- Closes a hatch in the underside of a mower deck and keeps grass off the belt above. It comes off whenever the belt is changed.
- Datum: crankshaft axis at the deck's underside. X runs back to the alternator.
- Hatch: a 190 mm circle at the datum, joined by a tail that ends in a 58 mm radius at X 228.
- M6 threads in the deck at (-128, 0), (0, ±128), (228, ±82) and (310, 0).
- The belt runs 3.8 mm above the deck's underside.
- A clutch body, 156 mm in diameter, passes through on the crankshaft. Its torque lug, 12 mm wide, points along +Y and ends 88 mm out. Something must keep it from turning, against 12 N m.
- Flying grass and grit from below. 300 a year.

The belt is close above, so the guard has to be flat and lie against the deck. A 1.9 mm DC01 sheet does that, laser-cut with no bends, and light enough to hold up with one hand while the screws go in.

The outline follows the hatch: 150 mm radius round the crankshaft and 100 mm round X 228. That overlaps the opening on every side and leaves metal round all six screws. Their 7 mm holes allow for a deck that has moved a little in welding.

The clutch passes through a 158 mm opening, 1 mm clear all round. A notch 13 mm wide, cut out to 89 mm, takes the torque lug, so no separate bracket is needed. The force there is 12 / 0.083 = 145 N on some 14 mm² of edge, about 10 MPa.

CAD program (FreeCAD, mm):

```python
"""Belt guard. Its notch keeps the clutch's field from turning."""

from math import acos, cos, degrees, radians, sin, sqrt
import FreeCAD as App
import Part
from FreeCAD import Vector

GA14 = 1.9
HATCH_TAIL = 228
GUARD_R, GUARD_SCREWS = (150, 100), [(-128, 0), (0, -128), (0, 128), (HATCH_TAIL, -82), (HATCH_TAIL, 82), (HATCH_TAIL + 82, 0)]
CLUTCH_D = 156
CLUTCH_LUG = (12, 88)


def polar(r, angle, centre=(0, 0)):
    return Vector(centre[0] + r * cos(radians(angle)), centre[1] + r * sin(radians(angle)), 0)


def arc(r, start, end, centre=(0, 0)):
    return Part.Arc(*[polar(r, a, centre) for a in (start, (start + end) / 2, end)]).toShape()


def hull(r0, r1, length):
    """Two circles, the second at x = length, and their outer tangents."""
    a = degrees(acos((r0 - r1) / length))
    tail = (length, 0)
    return Part.Face(Part.Wire([
        arc(r0, a, 360 - a),
        Part.makeLine(polar(r0, -a), polar(r1, -a, tail)),
        arc(r1, -a, a, tail),
        Part.makeLine(polar(r1, a, tail), polar(r0, a)),
    ]))


def notched_disc(radius, half, reach, r):
    """A disc with a notch towards +y; the notch's outer corners are rounded."""
    y = sqrt(radius ** 2 - half ** 2)
    a = degrees(acos(half / radius))
    x, top = half - r, reach - r
    return Part.Face(Part.Wire([
        arc(radius, 180 - a, 360 + a),
        Part.makeLine(Vector(half, y, 0), Vector(half, top, 0)),
        arc(r, 0, 90, (x, top)),
        Part.makeLine(Vector(x, reach, 0), Vector(-x, reach, 0)),
        arc(r, 90, 180, (-x, top)),
        Part.makeLine(Vector(-half, top, 0), Vector(-half, y, 0)),
    ]))


def flat_piece(face, t):
    """A plate about its middle plane."""
    return face.translated(Vector(0, 0, -t / 2)).extrude(Vector(0, 0, t))


half, reach = CLUTCH_LUG[0] / 2 + 0.5, CLUTCH_LUG[1] + 1
opening = flat_piece(notched_disc(CLUTCH_D / 2 + 1, half, reach, 1), 3 * GA14)
screws = [Part.makeCylinder(7 / 2, 3 * GA14, Vector(x, y, -1.5 * GA14)) for x, y in GUARD_SCREWS]

result = flat_piece(hull(*GUARD_R, HATCH_TAIL), GA14).cut([opening] + screws)
Part.show(result)
```
